Design the grease-tight case that hangs under a robot base's lid and holds the first gear stage. Datum: the robot's vertical axis, with z from its foot.
- Lid's underside: z = 304.
- On the axis: a wheel 275 across, z 254 to 274; a bearing 80 x 100 x 10 from z = 238; a seal 65 x 85 x 8 below it. The wheel is screwed to the centre gear of the reducer in the lid, and the end of that gear runs in the bearing. A cable tube 65 across turns in the seal and passes out below, to z = 215.
- Upright countershaft at x = 154.9, y = -84.1: a pinion 87.5 across, z 252 to 276; a bearing 25 x 52 x 15 from z = 233. The lower bearing sits in a cap with a 62 spigot, whose flange meets the case at z = 132.
- Motor, 9 kg, 21.6 Nm peak: lies along y at x = 154.9, z = 200, with its face at y = -160. Pilot 110, four M8 on 145. It drives the countershaft through mitre gears 59 across.
- Room inside the base: x -164 to 224, y ±170.
- Grease goes in through the lid. It comes out toward +x at y = -84.1, z = 160, where the base's wall has a plugged M20 hole.
- 100 a year, without permanent moulds.

Two gear axes, a motor at right angles and a closed grease room make a shape that would waste most of a milled block. At 100 a year a sand casting in A356 fits, with one core for the room.

The room follows the gears: radius 141 round the wheel and 47 round the pinion, over 3 mm clear of the teeth. Walls and floor are 6 mm, since 21.6 Nm loads them little. Only behind the motor's face is the wall solid, at least 24 mm thick, to hold the upper two motor screws; the foundry has to feed or chill it there. Under the floor, a leg carries the countershaft's bores and ends in a pad for the motor.

Bearing seats, the 62 mm bore and the motor's pilot are machined, because they set how the gears mesh. The two 62 mm bores meet inside the leg and give the mitre pair its space.

A 12 mm flange takes thirteen M6 screws. Eleven stand at most 80 mm apart round the wheel and the pinion; without the one at x = 170, y = 13 there would be a gap of 145 mm. On the motor's side these eleven leave 230 mm unclamped, and grease could creep out beside the pinion. So two longer ones, M6 x 70, stand there at x = 75, y = -148 and at x = 204, y = -115. Their heads bear on the case's underside at z = 242, and their holes are drilled from the lid's side with the others; pockets for short screws would need a cutter that reaches 160 mm past the leg. The leg leaves no room for a screw between these two, but the solid wall, 62 mm deep, bridges the 133 mm. The lid's designer is asked for thirteen M6 threads to match, 10 mm deep. The two bearing seats set the gears' centre distance. Two 6 mm dowels, reamed together with the lid while case and reducer are centred on each other, keep the wheel's bearing in line with the reducer. A plugged port in the leg lets the grease out.

The model, in build123d:

```python
"""Gear case."""

import math
from collections import namedtuple
from build123d import *

UP = (0, 0, 1)
DOWN = (0, 0, -1)
NEAR = (0, -1, 0)
RIGHT = (1, 0, 0)
LEAD_IN = 0.5      # chamfer on shaft ends, spigots and seats
GRIP = 0.02        # comes off a seat of N7, which holds a bearing's outer ring
DRAFT = 1.2        # degrees, on cast faces
PITCH = {3: 0.5, 4: 0.7, 5: 0.8, 6: 1, 8: 1.25, 10: 1.5, 12: 1.75, 16: 2}
CLEAR = {3: 3.4, 4: 4.5, 5: 5.5, 6: 6.6, 8: 9, 10: 11, 12: 13.5, 16: 18}
HEAD = {3: 5.5, 4: 7, 5: 8.5, 6: 10, 8: 13, 10: 16, 12: 18, 16: 24}      # ISO 4762
FLAT_HEAD = 2.24   # ISO 10642, in diameters of the thread
Holes = namedtuple("Holes", "way at steps kind thread pitch", defaults=(0, 0))
BACKLASH = 0.02      # modules, off each gear's teeth; the mitre gears are lapped in pairs and shimmed to it
Gear = namedtuple("Gear", "module teeth start end backlash", defaults=(BACKLASH,))


def polar(r, angle, centre=(0, 0)):
    return centre[0] + r * math.cos(math.radians(angle)), centre[1] + r * math.sin(math.radians(angle))


def lean(height):
    return height * math.tan(math.radians(DRAFT))


def on_z(z, spots):
    return [(x, y, z) for x, y in spots]


def on_y(y, spots):
    return [(x, y, z) for x, z in spots]


def circle_of(d, count, start=0, centre=(0, 0)):
    return [polar(d / 2, start + 360 * k / count, centre) for k in range(count)]


def tapped(m, depth, way, at, through=False, pitch=None):
    pitch = pitch or PITCH[m]
    steps = [(m, depth)] if through else [(m, depth), (round(m - pitch, 1), depth + 2 * pitch)]
    return Holes(way, at, steps, "tapped through" if through else "tapped", m, pitch)


def clearance(m, depth, way, at, sunk=0):
    return Holes(way, at, [(HEAD[m] + 1.5, sunk)] * bool(sunk) + [(CLEAR[m], depth)], "through")


def reamed(d, depth, way, at, through=False):
    return Holes(way, at, [(d, depth)], "reamed through" if through else "reamed")


def bored(way, at, *steps):
    """Stepped bores, each step with its lead-in. Seats are H7, or N7 where GRIP comes off."""
    return Holes(way, [at], list(steps), "bored")


def grease_ports(depth, way, at):
    """For flush plugs, DIN 906 M8 x 1. The case has only the outlet; the inlet is in the lid"""
    return Holes(way, at, [(8, 10), (7, depth)], "tapped", 8, 1)


Motor = namedtuple("Motor", "square notch length flange pilot pilot_h bolts screw shaft shaft_l journal core")
MAIN_MOTOR = Motor(130, 22, 165, 12, 110, 5, 145, 8, 22, 50, 25, 70)
BOX = 416
BOX_H = 304
RING_Z = 356
J1_PINION, J1_WHEEL = Gear(2.5, 33, 252, 276), Gear(2.5, 108, 254, 274)
COUNTER_ANGLE = -28.5
COUNTER = polar(J1_WHEEL.module * (J1_PINION.teeth + J1_WHEEL.teeth) / 2, COUNTER_ANGLE)      # from the J1 axis
J1_MOTOR_Y, J1_MOTOR_Z = -160, 200
DRAIN_Z = 160                     # height of the grease outlet, which faces a plugged hole in the base's wall
CASE_FLOOR, CASE_UNDER, CASE_RIM, CASE_BOTTOM = 248, 242, 292, 132
CASE_ROOM = [(0, 0, 141), (*COUNTER, 47)]
CASE_WALL, CASE_FLANGE = 6, 20
CASE_PAD = (128, 16)              # carries the motor
CASE_BOLTS = [polar(154.5, a) for a in range(30, 271, 30)] + [(170, 13), polar(60.5, 35, COUNTER)]
LONG_BOLTS = [(75, -148), (204, -115)]      # M6 x 70, on the motor's side, where the wall is solid down to the case's underside
CASE_DOWELS = [polar(154.5, a) for a in (45, 255)]
CAP_BOLTS = circle_of(75, 4, 45, COUNTER)
CASE_SCREW_HOLES = clearance(6, BOX_H - CASE_RIM, UP, on_z(BOX_H, CASE_BOLTS))
LONG_SCREW_HOLES = clearance(6, BOX_H - CASE_UNDER, UP, on_z(BOX_H, LONG_BOLTS))
CASE_PORT = grease_ports(17, RIGHT, [(COUNTER[0] + CASE_ROOM[1][2] - 1.5, COUNTER[1], DRAIN_Z)])
GEAR_CASE_HOLES = [
    CASE_SCREW_HOLES, LONG_SCREW_HOLES, reamed(6, BOX_H - CASE_RIM, UP, on_z(BOX_H, CASE_DOWELS), through=True),
    bored(UP, (0, 0, CASE_FLOOR), (100 - GRIP, 10), (90, 12), (85, 20), (70, 23)),
    bored(UP, (*COUNTER, CASE_FLOOR), (52 - GRIP, 15), (46, 19)),
    bored(DOWN, (*COUNTER, CASE_BOTTOM), (62, 97)), tapped(5, 12, DOWN, on_z(CASE_BOTTOM, CAP_BOLTS)),
    bored(NEAR, (COUNTER[0], J1_MOTOR_Y, J1_MOTOR_Z), (MAIN_MOTOR.pilot, 6), (62, 68)),
    tapped(8, 15, NEAR, on_y(J1_MOTOR_Y, circle_of(MAIN_MOTOR.bolts, 4, 45, (COUNTER[0], J1_MOTOR_Z))[:2])),
    tapped(8, CASE_PAD[1] + 3, NEAR, on_y(J1_MOTOR_Y, circle_of(MAIN_MOTOR.bolts, 4, 45, (COUNTER[0], J1_MOTOR_Z))[2:]), through=True)]


def profile(points):
    return Face(Wire.make_polygon([(r, 0, z) for r, z in points]))


def drill(*groups):
    for group in groups:
        points, floor = [(0, 0)], 0
        for d, depth in group.steps:
            lead = (FLAT_HEAD * group.thread - d) / 2 if "countersunk" in group.kind else LEAD_IN * (group.kind == "bored" and depth - floor > 1)
            points += [(d / 2 + lead, -floor)] + [(d / 2, -floor - lead)] * bool(lead) + [(d / 2, -depth)]
            floor = depth
        cutter = Solid.revolve(profile(points + [(0, -floor)]), 360, Axis.Z)
        with Locations(*[Plane(p, z_dir=group.way).location for p in group.at]):
            add(cutter, mode=Mode.SUBTRACT)


def wrap(circles, grow=0.0):
    """The outline that a band takes round circles (x, y, r), given anticlockwise; one with a negative radius bears on its back."""
    circles = [(x, y, r + grow) for x, y, r in circles]
    pairs = list(zip(circles, circles[1:] + circles[:1]))
    normals = [math.degrees(math.atan2(b[1] - a[1], b[0] - a[0]) - math.acos((a[2] - b[2]) / math.dist(a[:2], b[:2]))) for a, b in pairs]
    edges = []
    for (a, b), before, after in zip(pairs, normals[-1:] + normals, normals):
        sweep = (after - before) % 360 - 360 * (a[2] < 0)
        edges += [Edge.make_three_point_arc(*(polar(a[2], before + sweep * f, a) for f in (0, 0.5, 1))), Edge.make_line(polar(a[2], after, a), polar(b[2], after, b))]
    return Face(Wire(edges))


def at_z(z):
    return Plane.XY.offset(z)


def block(x, y, z, mode=Mode.ADD):
    with Locations((sum(x) / 2, sum(y) / 2, sum(z) / 2)):
        Box(abs(x[1] - x[0]), abs(y[1] - y[0]), abs(z[1] - z[0]), mode=mode)


def case_outline(grow, pad):
    """Round the wheel, the pinion and the motor's pad."""
    half = CASE_PAD[0] / 2 - 5
    return wrap([(0, 0, CASE_ROOM[0][2] + grow), *((COUNTER[0] + x, J1_MOTOR_Y + 5, 5 + pad) for x in (-half, half)), (*COUNTER, CASE_ROOM[1][2] + grow)])


def gear_case_body(stock=0.0):
    with BuildPart() as body:
        extrude(at_z(BOX_H + stock) * case_outline(CASE_FLANGE, lean(BOX_H - CASE_BOTTOM) + 0.5), -(BOX_H + stock - CASE_RIM), taper=DRAFT)
        extrude(at_z(CASE_RIM) * case_outline(CASE_WALL + 1, lean(CASE_RIM - CASE_BOTTOM)), CASE_UNDER - CASE_RIM, taper=DRAFT)
        with BuildSketch(at_z(CASE_UNDER)) as leg:
            with Locations(COUNTER):
                Circle(47)
            with Locations((COUNTER[0], J1_MOTOR_Y)):
                Rectangle(80, COUNTER[1] - J1_MOTOR_Y, align=(Align.CENTER, Align.MIN))
            with Locations((COUNTER[0], J1_MOTOR_Y + CASE_PAD[1] / 2)):
                RectangleRounded(CASE_PAD[0] + 4, CASE_PAD[1] + 4, 7)
        extrude(amount=CASE_BOTTOM - stock - CASE_UNDER, taper=DRAFT)
        with BuildSketch(at_z(CASE_UNDER)):
            Circle(58)
        extrude(amount=-17, taper=DRAFT)
    return body.part


def gear_case_room(past=1.0):
    with BuildPart() as room:
        extrude(at_z(BOX_H + past) * wrap(CASE_ROOM, lean(BOX_H + past - CASE_FLOOR)), CASE_FLOOR - BOX_H - past, taper=DRAFT)
    return room.part


with BuildPart() as case:
    add(gear_case_body())
    add(gear_case_room(), mode=Mode.SUBTRACT)
    block((-BOX, BOX), (-BOX, J1_MOTOR_Y), (0, RING_Z), Mode.SUBTRACT)
    drill(*GEAR_CASE_HOLES, CASE_PORT)

result = case.part
```
